Design the seal for a control cabinet's door, to IP54, in a plant that wipes down with water every day.

The cabinet presses on it with a sheet edge 1.5 mm thick, which runs round the opening as a rectangle: 363.5 mm wide and 457.5 high, to the middle of the sheet. With the door shut, this edge stops 7 mm from the door's flat inner face. Take all places from the door's middle. Hinge leaves limit the room to 192 mm sideways, and the folded rim to 248 mm up and down. Inward, an earth stud reaches out to 171.5 mm at one side, and a rail to 218 mm at the bottom.

The door is latched on one side only, by hand. 60 machines a year, one door each.

A seal leaks first at its joints, so this is one closed frame, cut whole from sheet. At 60 a year a moulded profile wouldn't pay for its tool.

The material is closed-cell foam: it takes up no water, and is soft enough for a single latch. It is 10 mm thick, and the cabinet's edge presses it to 7. That 30% leaves something to give where the door stands a little uneven.

The frame is 14 mm wide and centred on the edge, so the edge may wander by about 6 mm to either side before it runs off. Outside it measures 377.5 x 471.5 mm, inside 349.5 x 443.5. That keeps it 3 mm clear of hinge leaves, earth stud and rail.

Corners are rounded by 6 mm outside and 2 inside. The flat back is glued to the door.

The model, in FreeCAD:

```python
"""Door gasket."""

import FreeCAD as App
import Part
from FreeCAD import Vector

CAB_W = 406
CAB_H = 500
CAB_T = 1.5
CAB_FLANGE = 22
GASKET_W, GASKET_T = 14, 10  # the lip squeezes it by 30%


def rounded_block(w, h, radius):
    block = Part.makeBox(w, h, GASKET_T, Vector(-w / 2, -h / 2, 0))
    corners = [e for e in block.Edges if e.BoundBox.ZLength > GASKET_T / 2]
    return block.makeFillet(radius, corners)


width, height = CAB_W - 2 * CAB_FLANGE + CAB_T, CAB_H - 2 * CAB_FLANGE + CAB_T
outer = rounded_block(width + GASKET_W, height + GASKET_W, 6)
inner = rounded_block(width - GASKET_W, height - GASKET_W, 2)

result = outer.cut(inner)
Part.show(result)
```
